We need the plate that closes the top of each post on a four-post vehicle lift. The corner hangs from it, either on a wire rope or on a lock ladder, with up to 20.9 kN on one of them at a time.

Take the middle of the post's open face as datum, y into the post. The post is a lipped channel, 180 mm wide and 115 mm deep, and the plate is welded to its end. The ladder's M20 stud passes at (0, 47), with a nut on top. The rope's end has a 20 mm shank and a 32 mm head, which sits on the plate at x = 24 on two of the posts and x = -24 on the other two, always at y = 9. A 12 mm stiffening plate will be welded underneath, inside the post. Indoors, damp. 1,200 a year.

Left and right posts differ only in which side the rope comes down. I put both rope holes in every plate, so one part serves all four corners and nobody can fit the wrong hand.

It is 12 mm S355, laser-cut and powder-coated with the post. At 205 x 140 mm it stands 12.5 mm beyond the post on every side, which leaves a ledge for a fillet weld all round.

The three holes are 21 mm, 1 mm over stud and shank. The rope's head then bears on a ring of 458 mm², so 20.9 kN presses with 46 MPa. Ladder and rope holes lie 45 mm apart. An M20 nut, 35 mm over its corners, and the 32 mm head need 33 mm, so a spanner can still turn the nut.

The part in CadQuery (millimetres):

```python
"""Top plate. y = 0 is the post's open face. The rope takes the hole on its own side."""

import cadquery as cq

POST_Y = 1473
POST_D = 115
CAP_L = 205
CAP_W = 140
CAP_T = 12
LADDER_Y = 1520
STUD_D = 20
BEAM_L = 2530
ROPE_A = -24
SHEAVE_R = 100
SHEAVE_AT = (117, 123)
BOTH = (-1, 1)

CAP_HOLES = [(0, LADDER_Y - POST_Y)] + [(s * ROPE_A, BEAM_L / 2 + SHEAVE_AT[0] + SHEAVE_R - POST_Y) for s in BOTH]

plate = (
    cq.Workplane("XY")
    .center(0, POST_D / 2)
    .rect(CAP_L, CAP_W)
    .extrude(CAP_T)
    .edges("|Z")
    .fillet(3)
    .faces(">Z")
    .workplane(origin=(0, 0, 0))
    .pushPoints(CAP_HOLES)
    .hole(STUD_D + 1)
)

result = plate
```
